Please design the crank that turns a gripper piston's stroke into finger travel; 10,000 a year. Measure from its fixed shaft, a 2 mm pin across a pocket 2.1 mm wide.

Input: a 2 mm cross pin in the piston rod, 5.25 mm inboard of the shaft. It travels from level with the shaft to 2.62 mm behind it, and pushes with up to 9.9 N. A second lever from the other side shares this pin, in a rod slot 1.6 mm wide, so each has one side of the mid-plane.

Output: a finger with a round socket, 1.6 mm across, its mouth 3.9 mm and its floor 5.5 mm in front of the shaft. It must move from 1.0 mm outboard of the shaft to 1.05 mm inboard. The arm passes a window 4.4 × 2.2 mm on the way.

A 2 mm screw crosses the pocket 2.05 mm outboard of the shaft and 2.1 mm behind it.

The output arm is 4.5 mm long, so about 13° of swing each way gives the finger's travel, and its tip stays inside the socket. The input arm is raked back 13°, so at mid-swing it points near the middle of the cross pin's travel.

A small crank with a round arm and a flat fork suits investment casting. I use 17-4PH, cast solid, milled at the fork, hardened to 44 HRC and ground on cheeks, neck and ball.

The fork is 0.7 mm thick and stands 0.05 mm off the mid-plane, so the two levers lap without rubbing. Its open slot lets the pin slide as the angle changes. The tip is a 1.58 mm ball on a 1.1 mm neck, free to tilt in the socket.

Near the inboard end the ball pushes with up to 14.8 N: 14.8 × 1/(π × 1.1³/32) = 113 MPa in the neck. The fork's prongs see about 165 MPa. The 3.5 mm hub clears the crossing screw.

CAD program (build123d, mm):

```python
"""Lever."""

from build123d import *

RUN_D = 2.02
TIP_PLAY = 0.02
SOCKET_D = 1.6
LEVER_T, HUB_D, TIP_ARM, TIP_D = 2, 3.5, 4.5, SOCKET_D - TIP_PLAY
ARM_D, ARM_END_D, NECK_D, NECK_L = 1.9, 1.4, 1.1, 1
FORK_L, FORK_T, FORK_GAP, FORK_STEP, FORK_ROOT, RAKE = 6.3, 0.7, 0.05, 2.3, 5.1, 13
BELOW = (Align.CENTER, Align.CENTER, Align.MAX)
ABOVE = (Align.CENTER, Align.CENTER, Align.MIN)


def facing(way, points):
    """Places on a face whose outward normal is way."""
    return Locations(*[Plane(point, z_dir=way) for point in points])


def lever_blank(stock=0):
    """The solid bell crank about its pivot, at mid-stroke, with stock on its cheeks, neck and ball."""
    with BuildPart() as blank:
        with BuildSketch():
            Circle(HUB_D / 2)
            Rectangle(FORK_L, HUB_D, rotation=-RAKE, align=(Align.MAX, Align.CENTER))
        extrude(amount=LEVER_T / 2 + stock, both=True)
        with Locations(Plane.XZ):
            Cone(ARM_D / 2, ARM_END_D / 2, TIP_ARM - NECK_L, align=ABOVE)
        with facing((0, -1, 0), [(0, -TIP_ARM, 0)]):
            Cylinder(NECK_D / 2 + stock, NECK_L, align=BELOW)
            Sphere(TIP_D / 2 + stock)
    return blank.part


with BuildPart() as lever:
    add(lever_blank())
    with Locations(Rot(0, 0, -RAKE)):  # the two forks lap over each other
        with Locations((-FORK_STEP, 0, FORK_GAP), (-FORK_STEP, 0, FORK_GAP + FORK_T + LEVER_T)):
            Box(FORK_L, 2 * HUB_D, LEVER_T, align=(Align.MAX, Align.CENTER, Align.MAX), mode=Mode.SUBTRACT)
    with BuildSketch():
        with Locations(Rot(0, 0, -RAKE) * Pos(-FORK_L, 0)):
            SlotCenterToCenter(2 * (FORK_L - FORK_ROOT), RUN_D)
        Circle(RUN_D / 2)
    extrude(amount=LEVER_T, both=True, mode=Mode.SUBTRACT)

result = lever.part
```
